Short connecting link for a toy-sized gripper, 1,000 a year. It joins a servo's crank to one jaw, and the jaws open and shut as it is pushed and pulled.

Both ends turn on M3 screws, and the screws' centres are 22 mm apart. The jaw lies above the link and the crank below, with 3.4 mm between their facing sides; the link needs 0.2 mm of play at each face to slide freely. The jaw's own pivot screw, with an 8 mm washer under its head, reaches down into the link's layer; with the jaws shut its centre is 7.3 mm from the line between the link's two screws. The servo can stall at 0.18 N m with the link passing 19.8 mm from its axis. Used indoors, dry, and taken apart by pupils now and then.

At stall the link carries 180/19.8 = 9.1 N, along its length and in both directions. That is little, so I choose the simplest piece that fills the layer: 3 mm acrylic, cut by laser.

Each end is an eye of 4 mm radius round a 3.2 mm hole, which turns directly on the screw. Beside the hole 4.8 x 3 mm of acrylic remains, and 9.1 N on that is 0.6 MPa.

Between the eyes the link narrows to 6 mm, to pass the washer of the jaw's pivot screw: 7.3 - 4 - 3 leaves 0.3 mm, where a straight bar as wide as the eyes would hit it. The waist is still a larger section than the eyes have, and 6 mm fillets run the waist into them without a sharp corner where acrylic might crack. At 22 mm between centres it is far too stubby to buckle. It is symmetrical, so it cannot be fitted the wrong way round.

CAD program (FreeCAD, mm):

```python
"""Jaw link."""

import math

import FreeCAD as App
import Part
from FreeCAD import Vector

SHEET = 3  # black cast acrylic, gauged to 0.1 either way
M3_HOLE = 3.2
ROD_W = 6
EYE_R = 4
JAW_LINK_L = 22


def holes(places, diameter):
    return [Part.makeCylinder(diameter / 2, SHEET, Vector(x, y, 0)) for x, y in places]


def rod_blank(length):
    """A waist between two eyes."""
    radius = 6
    half = ROD_W / 2

    # centre of the fillet between the first eye and the upper side of the waist
    cy = half + radius
    cx = math.sqrt((EYE_R + radius) ** 2 - cy ** 2)
    angle = math.atan2(cx, cy)

    # ends and middle of that fillet
    ex = EYE_R * math.sin(angle)
    ey = EYE_R * math.cos(angle)
    mx = cx - radius * math.sin(angle / 2)
    my = cy - radius * math.cos(angle / 2)

    edges = [
        Part.LineSegment(Vector(cx, -half, 0), Vector(length - cx, -half, 0)),
        Part.Arc(Vector(length - cx, -half, 0), Vector(length - mx, -my, 0), Vector(length - ex, -ey, 0)),
        Part.Arc(Vector(length - ex, -ey, 0), Vector(length + EYE_R, 0, 0), Vector(length - ex, ey, 0)),
        Part.Arc(Vector(length - ex, ey, 0), Vector(length - mx, my, 0), Vector(length - cx, half, 0)),
        Part.LineSegment(Vector(length - cx, half, 0), Vector(cx, half, 0)),
        Part.Arc(Vector(cx, half, 0), Vector(mx, my, 0), Vector(ex, ey, 0)),
        Part.Arc(Vector(ex, ey, 0), Vector(-EYE_R, 0, 0), Vector(ex, -ey, 0)),
        Part.Arc(Vector(ex, -ey, 0), Vector(mx, -my, 0), Vector(cx, -half, 0)),
    ]
    return Part.Face(Part.Wire([edge.toShape() for edge in edges]))


length = JAW_LINK_L

link = rod_blank(length).extrude(Vector(0, 0, SHEET))
link = link.cut(holes([(0, 0), (length, 0)], M3_HOLE))

result = link
Part.show(result)
```
